Each end of a flail head slides on a skid: an upright plate with a 6 mm sole along its foot. The sole stands out 44 mm from the plate's outer face and would bend up when its edge meets a stone. This part braces it.
- It is joined to the plate and to the sole's upper face, which meet at a right angle.
- Load: the head weighs 215 kg. Assume all of it lands on the sole's outer edge beside one brace, doubled for the jolt: 4.2 kN upward.
- Grass and wire slide along the skid and shouldn't hang on the part.
- Two on each skid, two skids on a machine, 600 a year.

Without a brace, some 100 mm of sole would share the load: 4.2 kN × 44 mm on a 6 mm strip gives about 310 MPa, close to the yield of structural steel. A triangular rib moves that moment into the plate.

The rib is 60 mm high at the plate and 6 mm thick. Its root then sees 4,200 × 44 / 3,600 = 51 MPa. Along the sole it reaches 34 mm and stops 10 mm short of the edge, so the weld can run round its end and the part stays behind the sole's rim.

The free edge slopes from 8 mm high at the outer end to 8 mm wide at the top, so grass slides off. The blunt ends give the weld some metal to hold, where a sharp point would burn away. It is laser-cut from S355, and one shape serves all four places.

The part in build123d (millimetres):

```python
"""Skid rib."""

import math
from functools import cache
from build123d import *

S355 = "structural steel S355"
BLACK = "#17181a paint"


def corners(points, r=0):
    """A flat face through points; corners take the radius r, or their own third number."""
    edges, ends = [], []
    for k, point in enumerate(points):
        here, radius = Vector(*point[:2]), point[2] if len(point) > 2 else r
        back, on = ((Vector(*points[j % len(points)][:2]) - here).normalized() for j in (k - 1, k + 1))
        half = math.radians(back.get_angle(on)) / 2
        a, b = (here + way * (radius / math.tan(half)) for way in (back, on))
        if radius:
            edges.append(Edge.make_three_point_arc(a, here + (back + on).normalized() * (radius / math.sin(half) - radius), b))
        ends.append((a, b))
    edges += [Edge.make_line(p[1], q[0]) for p, q in zip(ends, ends[1:] + ends[:1]) if (p[1] - q[0]).length > 1e-6]
    return Face(Wire(edges))


def outline(points, r=0, mode=Mode.ADD):
    add(corners(points, r), mode=mode)


PIECES = {}


def listed(make, name, entry):
    make = cache(make)
    make.piece, PIECES[name] = name, entry
    return make


def made(material, finish, **more):
    return lambda make: listed(make, make.__name__[5:].replace("_", " ").capitalize(), {"folder": make.__name__[5:], "material": material, "finish": finish, **more})


@made(S355, BLACK)
def make_skid_rib():
    with BuildPart() as p:
        with BuildSketch():
            outline([(0, 0), (34, 0), (34, 8), (8, 60), (0, 60)])
        extrude(amount=6)
    return p.part


result = make_skid_rib()
```
